Two of these clips hold the cartridge fuse in a 13 A plug and carry its current.

- The fuse's end cap is 6.3 mm across and 5.5 mm long. Its axis lies 6.2 mm above the clip's seat (datum). Along the fuse, the cap runs from 1.8 mm inboard of the rivet's axis to 3.7 mm outboard.
- The fuse is pushed in from above and pulled out the same way, by hand, many times.
- The clip is fixed on a round shoulder of 4 mm by a hollow rivet tail, 2.2 mm across before it is set and 3.5 mm after.
- Room: 9.8 mm across the fuse, 4.2 mm inboard and 4.3 mm outboard of the rivet's axis, 11 mm high.
- 13 A continuous, with no loosening in the heat.
- 400,000 a year.

A spring that also carries 13 A has to keep its force. I stamp it from phosphor bronze strip, 0.4 mm thick and 7.8 mm wide, and tin it. As the cap passes the lips I estimate 420 MPa in the legs; the bronze stands 550, where half-hard brass would take a set.

From a flat of about 4 mm, which takes the rivet's head, each leg leans in by 10° to a waist, then cups the cap from 30° under its middle to 18° over it. So the fuse is held down as well as gripped. At rest the legs stand 0.2 mm a side too close for the cap, which should give about 8 N each, to be measured.

The lips are 5.5 mm apart, so each leg spreads 0.4 mm as the fuse snaps in. Above them the legs flare out to guide it. Bends have an inside radius of 0.8 mm, twice the thickness, so that the bronze doesn't crack. The clip is wide enough to cover the whole cap.

The part in CadQuery (millimetres):

```python
"""Fuse clip. Its legs cup the fuse's cap under and over the middle, and are closer than the cap is wide."""

import math
import cadquery as cq

FLOOR = 1.5
CHAMBER_H = 14.4
FUSE_D = 6.3
FUSE_Z = -6.5
CLIP_W = 7.8
CLIP_T = 0.4
CLIP_R = 0.8
CLIP_GRIP = 0.2
CLIP_LEAN, CLIP_UNDER, CLIP_OVER, CLIP_FLARE, CLIP_TIP = 10, 30, 18, 50, 0.6
RIVET_HOLE = 2.3
PROUD = 0.2  # of each shoulder over the base, so that no plastic is clamped
CLIP_BASE_Z = FLOOR + PROUD - CHAMBER_H


def strip(t, start, heading, moves):
    """The section of a bent strip. A move is a straight length, or a bend: (angle, inside radius)."""
    (y, z), ahead = start, math.radians(heading)
    left, right = [], []

    def add_sides():
        dy, dz = -t / 2 * math.sin(ahead), t / 2 * math.cos(ahead)
        left.append((y + dy, z + dz))
        right.append((y - dy, z - dz))

    # each move in two halves, so that every bend has a middle point
    add_sides()
    for move in moves:
        if isinstance(move, tuple):
            turn = math.radians(move[0]) / 2
            step = 2 * (move[1] + t / 2) * math.sin(abs(turn) / 2)
        else:
            turn, step = 0, move / 2
        for _ in range(2):
            y += step * math.cos(ahead + turn / 2)
            z += step * math.sin(ahead + turn / 2)
            ahead += turn
            add_sides()

    # out along the left side, back along the right
    section = cq.Workplane("YZ").moveTo(*left[0])
    for i, move in enumerate(moves):
        middle, end = left[2 * i + 1], left[2 * i + 2]
        section = section.threePointArc(middle, end) if isinstance(move, tuple) else section.lineTo(*end)
    section = section.lineTo(*right[-1])
    for i, move in reversed(list(enumerate(moves))):
        middle, end = right[2 * i + 1], right[2 * i]
        section = section.threePointArc(middle, end) if isinstance(move, tuple) else section.lineTo(*end)
    return section.close()


def clip_leg():
    """From the rivet outward: the foot, a leg that leans in to a waist, a cradle of the cap's radius, and a flare."""
    lean, under = math.radians(CLIP_LEAN), math.radians(CLIP_UNDER)
    bend, cradle = CLIP_R + CLIP_T / 2, (FUSE_D + CLIP_T) / 2
    waist_y = (cradle + bend) * math.cos(under) - bend * math.cos(lean) - CLIP_GRIP
    waist_z = FUSE_Z - CLIP_BASE_Z - (cradle + bend) * math.sin(under) - bend * math.sin(lean)
    leg = (waist_z - CLIP_T / 2 - bend * (1 + math.sin(lean))) / math.cos(lean)
    foot = waist_y + leg * math.sin(lean) - bend * math.cos(lean)
    return [foot, (90 + CLIP_LEAN, CLIP_R), leg, (-CLIP_LEAN - CLIP_UNDER, CLIP_R), (CLIP_UNDER + CLIP_OVER, FUSE_D / 2), (-CLIP_FLARE, CLIP_R), CLIP_TIP]


clip = (
    strip(CLIP_T, (0, CLIP_T / 2), 0, clip_leg())
    .extrude(CLIP_W / 2, both=True)
    .mirror("XZ", union=True)
    .cut(cq.Workplane("XY").circle(RIVET_HOLE / 2).extrude(CLIP_T))
)

result = clip
```
